The starter battery of a wheeled generator stands on the cabinet's steel floor, just inside the front door. Design what locates it and anchors its clamp.

The battery is 267 mm long, 77 wide and 170 high, and weighs 9.6 kg. Soft pads, 8 mm high and 3 mm thick when squeezed, go along both long sides, centred 11 mm above the cabinet floor. A bar over the top is pulled down by a 5.4 mm hooked rod at each end. The rods stand 137 mm from the battery's middle. At the bottom each turns outward in a half circle of 8 mm radius, whose lowest point is 145 mm from the middle with the wire's centre 18 mm above the floor. That is where it must catch.

The part is welded to the floor. Front to back there is 110 mm of room, between the lip of the door's sill and the engine's cradle. Allow for jolts of three times the battery's weight, and for damp. 3,000 a year.

Four lips round a floor do both jobs: the long ones hold the pads and the end ones take the hooks. I cut the tray from 2 mm DC01, fold the lips up and powder-coat it with the base after welding.

Inside it is 83 mm wide, the battery's 77 plus two 3 mm pads. The side lips are 16 mm high, just enough to back the pads. The end lips stand 145 mm from the middle, where the hooks turn, so the straight rods pass between lip and battery.

Each end lip is 28 mm high, with a 7 mm hole that the hook threads through. The wire pulls up against the hole's top edge, under 7 mm of metal. A jolt puts about 140 N on each rod. Even 1,000 N of clamping gives only 1,000 / (2 × 7.2 × 2) = 35 MPa of shear there.

The model, in FreeCAD:

```python
"""Battery tray."""

import FreeCAD as App
import Part
from FreeCAD import Vector

PAD_GAP = 3
BASE_TOP = 170
BATTERY = (267, 77, 170)
TRAY_T = 2
TRAY_H = 28
ROD_D = 5.4
ROD_X = 137
ROD_BEND = 8
ROD_HOLE = 7
ROD_Z = 196
TRAY_L = 2 * (ROD_X + ROD_BEND) + TRAY_T


def rounded_box(length, width, height, z, radius):
    """Box standing on z, centred in x and y, with its two bottom edges along y rounded."""
    box = Part.makeBox(length, width, height, Vector(-length / 2, -width / 2, z))
    edges = [
        e for e in box.Edges
        if abs(e.CenterOfMass.z - z) < 1e-4 and abs(e.CenterOfMass.x) > 1e-4
    ]
    return box.makeFillet(radius, edges)


def bent(length, width, height, t):
    """Sheet bent up at both ends of its length, with its floor on z = 0; inside radius t."""
    inside = rounded_box(length - 2 * t, width, height, t, t)
    return rounded_box(length, width, height, 0, 2 * t).cut(inside)


def tray(length, width, t, end_h, side_h):
    """A floor on z = 0 with four flanges up."""
    inset = 2.5 * t
    ends = bent(length, width - 2 * inset, end_h, t)
    sides = bent(width, length - 2 * inset, side_h, t).rotated(Vector(0, 0, 0), Vector(0, 0, 1), 90)
    return ends.fuse(sides).removeSplitter()


pan = tray(TRAY_L, BATTERY[1] + 2 * (PAD_GAP + TRAY_T), TRAY_T, TRAY_H, 16)

rod_hole = Part.makeCylinder(
    ROD_HOLE / 2,
    2 * TRAY_L,
    Vector(-TRAY_L, 0, ROD_Z - ROD_BEND - BASE_TOP - (ROD_HOLE - ROD_D) / 2 + 0.1),
    Vector(1, 0, 0),
)

result = pan.cut(rod_hole)
Part.show(result)
```
